- Magnet body of a spring-applied holding brake. It houses coil and springs, and pulls the armature back to release the shaft. 30,000 a year.
- Datum: shaft axis and the rear seating face.
- Housing bore 68.2 mm. Three M3 screws hold the body at radius 31: 75, 195 and 315 degrees.
- A 19.5 mm shaft turns through it.
- Armature: steel, 67.4 mm across and 3.8 mm thick, 0.2 mm in front of the pole face when the brake is closed.
- Eight springs, 4.4 mm across, 10.5 mm long when closed, push on the armature with 185 N in all, 193 N when it is open.
- Coil: 1,450 turns of 0.26 mm wire, 24 V, 8 W. Its leads leave at 105 degrees and turn forward there. The motor's earth lead, 1.3 mm thick, passes the body at the same angle, from the rear to the front.
- Three spacers, 5.5 mm across, stand on the pole face at radius 31: 15, 135 and 255 degrees. M3 screws through them reach 5.2 mm into the body.

The body must carry flux and have a deep ring groove. Pressing iron powder forms that groove without chips, so it is sintered, then drilled, and ground on the pole face that sets the gap.

It is 68 mm across and 21 mm long. The groove, from radius 18.5 to 28.3 and 17 mm deep, leaves a floor of 4 mm. The inner pole keeps about 596 mm² after the spring pockets. Holding 193 N takes some 0.43 mWb: 0.72 T there, and 0.92 T in the floor at radius 18.5, so the iron has reserve.

Eight pockets, 4.6 mm wide and 10.3 mm deep, sit at radius 14.5, in the middle of the inner pole, with 1.7 mm of iron on each side.

A 7.8 mm notch lets the coil's leads out and the earth lead past. It runs the full length, which the earth lead needs, and so the press can form it. The screws pass through the outer pole in 3.4 mm holes; between them, three M3 threads 6.5 mm deep take the spacers' screws.

CAD program (build123d, mm):

```python
"""Brake magnet body."""

from functools import cache
from math import cos, radians, sin
from build123d import *

FRAME = 80
BRAKE_D = 68
BRAKE_BORE = 21
BRAKE_BODY_L = 21
BRAKE_GROOVE, BRAKE_GAP = (18.5, 28.3, 17), 0.2
BRAKE_SCREW_R, POST_ANGLE, SPACER_ANGLE, LEAD_ANGLE, LEAD_NOTCH_W = 31, 75, 15, 105, 7.8
SPRINGS = 8
SPRING_R = 14.5
SPRING_L = 10.5
SPRING_POCKET = 4.6
THREADS = {2: (0.4, 2.4), 3: (0.5, 3.4), 6: (1.0, 6.6)}


def polar(r, angle):
    return r * cos(radians(angle)), r * sin(radians(angle))


def three(r, angle):
    return [polar(r, angle + 120 * k) for k in range(3)]


POSTS_AT, SPACERS_AT = three(BRAKE_SCREW_R, POST_ANGLE), three(BRAKE_SCREW_R, SPACER_ANGLE)
SPRINGS_AT = [polar(SPRING_R, k * 360 / SPRINGS) for k in range(SPRINGS)]
SPACER_TAPS = SPACERS_AT, 3, 6.5


def rounded(size, r, grow=0, at=(0, 0)):
    with BuildSketch() as sketch:
        with Locations(at):
            RectangleRounded(size[0] + 2 * grow, size[1] + 2 * grow, r + grow)
    return sketch.sketch


def drill_depth(d, depth):
    return depth + 2 * THREADS[d][0]


def tapped(taps, z, way=-1, plane=Plane.XY):
    """Cuts blind tapped holes from the face at z."""
    places, d, depth = taps
    for size, length in ((d, depth), (d - THREADS[d][0], drill_depth(d, depth))):
        bored(places, size, z, way * length, plane)


def bored(places, d, z, length, plane=Plane.XY):
    """Cuts plain holes from the face at z."""
    with BuildSketch(plane.offset(z)) as sketch:
        with Locations(*places):
            Circle(d / 2)
    extrude(sketch.sketch, length, mode=Mode.SUBTRACT)


def ring(outside, bore, height):
    with BuildPart() as piece:
        with BuildSketch():
            Circle(outside / 2)
            Circle(bore / 2, mode=Mode.SUBTRACT)
        extrude(amount=height)
    return piece.part


def face_off(z, way, plane=Plane.XY, size=(2 * FRAME, 2 * FRAME)):
    extrude(plane.offset(z) * rounded(size, 1), way, mode=Mode.SUBTRACT)


@cache
def magnet_body_compact():
    """As pressed from iron powder, with stock on its pole faces and a notch for the leads all along."""
    inner, outer, depth = BRAKE_GROOVE
    with BuildPart() as body:
        with BuildSketch():
            Circle(BRAKE_D / 2)
            Circle(BRAKE_BORE / 2, mode=Mode.SUBTRACT)
            with PolarLocations(outer + 3.5, 1, LEAD_ANGLE):
                RectangleRounded(10, LEAD_NOTCH_W, 0.5, mode=Mode.SUBTRACT)
        extrude(amount=BRAKE_BODY_L + 0.15)
        with Locations((0, 0, BRAKE_BODY_L - depth)):
            add(ring(2 * outer, 2 * inner, depth + 1), mode=Mode.SUBTRACT)
    return body.part


with BuildPart() as body:
    add(magnet_body_compact())
    face_off(BRAKE_BODY_L, 1)
    bored(SPRINGS_AT, SPRING_POCKET, BRAKE_BODY_L, BRAKE_GAP - SPRING_L)
    bored(POSTS_AT, THREADS[3][1], 0, BRAKE_BODY_L)
    tapped(SPACER_TAPS, BRAKE_BODY_L)

result = body.part
```
